A robot's cast aluminium elbow housing has a round opening in its side, left by the casting core. It has to be closed against dust and splashes, and opened now and then to look inside.

- Opening: 42 mm across, in the middle of a flat milled boss 77 mm across.
- Boss threads: three M4, 8 mm deep, evenly spaced on a 62 mm circle.
- The closure must not stick out past the boss, where sleeves and hands pass.
- Height above the boss: up to 10 mm, screw heads included.
- No load beyond a knock or a hand leaning on it.
- 200 a year.

This is a lid, so I keep it a flat disc, laser-cut from 3.04 mm mild steel and powder-coated. It needs no forming and has no right or wrong side.

The diameter is 76 mm, half a millimetre inside the boss all round, so no edge catches a sleeve. Three 4.5 mm holes sit on the 62 mm circle. Between the opening and the holes there is a land 31 − 2.25 − 21 = 7.75 mm wide, enough for an unbroken bead of liquid gasket inside the screws.

Three screws lie far apart on that circle, about 54 mm from one to the next. Thin sheet would bow between them and let the bead open. At 3 mm the disc stays flat, and it also takes the weight of a hand over the 42 mm hole. With button-head screws the whole closure stands a little over 5 mm high.

CAD program (build123d, mm):

```python
"""Neck hatch."""

import math
from typing import NamedTuple
from build123d import *

class Cut(NamedTuple):
    """A machined feature. Places and outlines give the two coordinates other than that of `up`, in xyz order."""

    name: str
    kind: str  # face, pocket: an outline; seat, fit, groove: a round recess; mouth: a chamfer on one; channel: a ring between two diameters; drill, sink, ream, index, tap, tap through, tap port: holes
    up: str  # the side that it opens to
    top: float
    floor: float
    size: object  # a diameter, or the corners (u, v, radius) of an outline
    at: tuple = ((0, 0),)


def ring(pcd, count, first=0.0, centre=(0, 0)):
    return arc_of(pcd / 2, [first + 360 * k / count for k in range(count)], centre)


def arc_of(radius, angles, centre=(0, 0)):
    return [(centre[0] + radius * math.cos(math.radians(a)), centre[1] + radius * math.sin(math.radians(a))) for a in angles]


def rect(u0, u1, v0, v1, radius=0):
    return [(u0, v0, radius), (u1, v0, radius), (u1, v1, radius), (u0, v1, radius)]


def turned_to(points, centre, angle):
    c, s = math.cos(math.radians(angle)), math.sin(math.radians(angle))
    return [(centre[0] + u * c - v * s, centre[1] + u * s + v * c, *rest) for u, v, *rest in points]


PITCH = {3: 0.5, 4: 0.7, 5: 0.8, 6: 1.0, 8: 1.25, 10: 1.5, 12: 1.75, 16: 2.0}  # ISO 261, coarse
CLEAR = {3: 3.4, 4: 4.5, 5: 5.5, 6: 6.6, 8: 9, 10: 11, 16: 18}  # ISO 273, medium; M16 has 0.5 more
LEAD_IN = 0.5
STRIP = 3.04
HATCH = 76
HATCH_BOLTS = ring(62, 3, 30)


def holes(axis, thickness, screw, at):
    return [Cut("screws", "drill", "+" + axis, thickness, 0, CLEAR[screw], at)]


HATCH_CUTS = holes("Z", STRIP, 4, HATCH_BOLTS)
SKETCH_PLANE = {"X": Plane.YZ, "Y": Plane.XZ, "Z": Plane.XY}


def spot(axis, level, u=0, v=0):
    return Vector({"X": (level, u, v), "Y": (u, level, v), "Z": (u, v, level)}[axis[-1]])


def way(up):
    return spot(up, -1 if up[0] == "-" else 1)


def facing(up, level, at=(0, 0), turn=0):
    """The place on a face whose z axis points to the side `up`."""
    return Plane(spot(up, level, *at), x_dir=spot(up, 0, 1, 0), z_dir=way(up)).location * Rot(0, 0, turn)


def rounded_path(corners, closed=True):
    """Straight lines through corners (u, v, radius), joined by tangent arcs."""
    points, stations = [Vector(c[0], c[1]) for c in corners], []
    for k, (corner, here) in enumerate(zip(corners, points)):
        radius = corner[2] if len(corner) > 2 else 0
        if not radius:
            stations.append((here, None, here))
            continue
        back, on = (points[k - 1] - here).normalized(), (points[(k + 1) % len(points)] - here).normalized()
        half = math.radians(back.get_angle(on)) / 2
        reach = radius / math.tan(half)
        stations.append((here + back * reach, here + (back + on).normalized() * (radius / math.sin(half) - radius), here + on * reach))
    edges = []
    for k, (start, middle, end) in enumerate(stations):
        if (k or closed) and (start - stations[k - 1][2]).length > 1e-6:
            edges.append(Edge.make_line(stations[k - 1][2], start))
        if middle is not None:
            edges.append(Edge.make_three_point_arc(start, middle, end))
    return Wire(edges)


def outline(size, centre=(0, 0)):
    """A sketch: a circle of that diameter, or an outline through those corners."""
    if isinstance(size, (Face, Sketch)):
        return size
    if isinstance(size, list):
        face = Face(rounded_path(turned_to(size, centre, 0)))
        return face if face.normal_at().Z > 0 else outline(size[::-1], centre)
    with BuildSketch() as sketch:
        with Locations(centre):
            Circle(size / 2)
    return sketch.face()


def pad(size, axis, start, end, centre=(0, 0), draft=0, edge=0):
    """An outline extruded along an axis from one level to another, with draft and a rounded far edge."""
    with BuildPart() as feature:
        extrude(outline(size, centre), amount=abs(end - start), dir=(0, 0, 1), taper=draft)
        if edge:
            fillet(feature.faces().sort_by(Axis.Z)[-1].outer_wire().edges(), edge)
        if SKETCH_PLANE[axis[-1]].z_dir.dot(spot(axis, end - start)) < 0:
            mirror(about=Plane.XY, mode=Mode.REPLACE)
    return Pos(spot(axis, start)) * SKETCH_PLANE[axis[-1]].location * feature.part


def revolved(profile, axis="Z", centre=(0, 0)):
    """A profile of (radius, level, corner radius) turned about an axis."""
    with BuildPart() as feature:
        revolve(Plane.XZ * outline(profile), Axis.Z)
    return facing("+" + axis, 0, centre, 0 if axis == "Z" else 20) * feature.part


def drill_to_ream(size):
    return round(size - (0.5 if size > 13 else 0.3), 1)


def thread_depth(cut):
    return cut.size + 4 if cut.kind == "tap port" else abs(cut.top - cut.floor)


def cutter(cut):
    """The room that a round cut takes, with its mouth on z = 0."""
    depth = abs(cut.top - cut.floor)
    if cut.kind == "channel":
        return revolved(rect(cut.size[0] / 2, cut.size[1] / 2, -depth, 0))
    r = cut.size / 2
    if cut.kind == "mouth":
        return revolved([(0, 0), (r + LEAD_IN, 0), (r - 2 * LEAD_IN, -3 * LEAD_IN), (0, -3 * LEAD_IN)])
    wall = [(r + LEAD_IN, 0), (r, -LEAD_IN), (r, -depth)] if cut.kind == "fit" else [(r, 0), (r, -depth)]
    if cut.kind == "tap":
        pitch = PITCH[cut.size]
        wall += [(r - pitch / 2, -depth), (r - pitch / 2, -depth - 2 * pitch)]
    if cut.kind == "tap port":  # a drilled passage, threaded at its mouth
        passage = r - PITCH[cut.size] / 2
        wall = [(r, 0), (r, -thread_depth(cut)), (passage, -thread_depth(cut)), (passage, -depth)]
    if cut.kind == "ream":
        wall += [(drill_to_ream(cut.size) / 2, z) for z in (-depth, -depth - 1)]
    return revolved([(0, 0), *wall, (0, wall[-1][1])])


def machine(cuts):
    """Takes the cuts out of the part that is being built."""
    drilled = []
    for cut in cuts:
        if isinstance(cut.size, list):
            add(pad(cut.size, cut.up, cut.top, cut.floor), mode=Mode.SUBTRACT)
            continue
        room = cutter(cut)
        rooms = [facing(cut.up, cut.top, at) * room for at in cut.at]
        if cut.kind in ("seat", "fit", "groove", "channel", "mouth"):
            add(rooms, mode=Mode.SUBTRACT)
        else:
            drilled += rooms
    if drilled:
        add(drilled, mode=Mode.SUBTRACT)


size = HATCH
axis = "Z"
start = 0
end = STRIP
cuts = HATCH_CUTS

with BuildPart() as piece:
    add(pad(size, axis, start, end))
    machine(cuts)

result = piece.part
```
